- Holds the pan servo of a small camera pod upright on its shelf.
- Datum: the pan axis, at the shelf's top face.
- Shelf: 4 thick, with 4.5 holes at y ±20, reached from below.
- Servo: body x -17 to 6, 12 wide, z 30 to 56. Its ears reach from x -24.5 to 13.5 with their underside at z 49, and have screw holes at x -22 and 11. The lead comes out below.
- Above it a disc 54 across turns, z 60 to 61.5. Two leads, 2 and 3 thick, coil on the disc; their outer end must be tied to something fixed at the disc's edge.
- Room: a bore of 64 round the axis, up to z 72.
- Torque: 0.12 N m, 0.36 peak.
- Closed pod, indoors.
- One per robot, 150 a year.

The shape has a pocket, a side opening and a thin tall post, which would take several milling set-ups. At 150 a year a mould isn't worth making, so it is printed in PA12 powder, which needs no supports and holds thread-forming screws.

The body is a block 41 × 18, 49 high, with a 23.6 × 12.6 pocket for the servo. The ears rest on its top over 1.7 pilot holes. At 0.36 N m, ears 33 apart see only 11 N each. The block is open through both sides from z 14 to 41, which frees the servo's lead.

A foot 52 long, 12 wide and 14 high takes two screws from below in 3.3 pilots.

A post at y 24 to 31 rises beside the disc. Above z 49 it is only 3 thick, from y 28, so it passes the disc by 1 and stays inside the 64 bore. It ends at z 70 and holds the leads.

CAD program (CadQuery, mm):

```python
"""Pan cradle."""

import cadquery as cq

POD_Z = 1145
CRADLE_SCREWS = [(0, -20), (0, 20)]
COIL_POST = (28, 31)
SERVO_EARS = [(-22, 0), (11, 0)]
SERVO_EAR_Z = (-11, -9)
PAN_Z = 1205


def block(x0, x1, y0, y1, z0, z1):
    return cq.Workplane("XY", origin=(x0, y0, z0)).box(x1 - x0, y1 - y0, z1 - z0, centered=False)


def servo_pocket(z):
    """The window and the two pilot holes that take a pod servo by its ears."""
    ears = cq.Workplane("XY", origin=(0, 0, z + SERVO_EAR_Z[0]))
    window = ears.center(-5.5, 0).rect(23.6, 12.6).extrude(-22)
    pilots = ears.pushPoints(SERVO_EARS).circle(0.85).extrude(-22)
    return window.union(pilots)


top = PAN_Z - POD_Z + SERVO_EAR_Z[0]
cradle = (
    block(-26, 15, -9, 9, 0, top)
    .union(cq.Workplane("XY").slot2D(52, 12, 90).extrude(14))
    .union(block(-3, 3, 24, COIL_POST[1], 0, top))
    .union(block(-3, 3, *COIL_POST, top, PAN_Z - POD_Z + 10))  # the outer end of the coiled leads is tied to this post
    .cut(servo_pocket(PAN_Z - POD_Z))
    .cut(block(-17.3, 6.3, -9, 9, 14, top - 8))
    .cut(cq.Workplane("XY").pushPoints(CRADLE_SCREWS).circle(3.3 / 2).extrude(14))
)

result = cradle
```
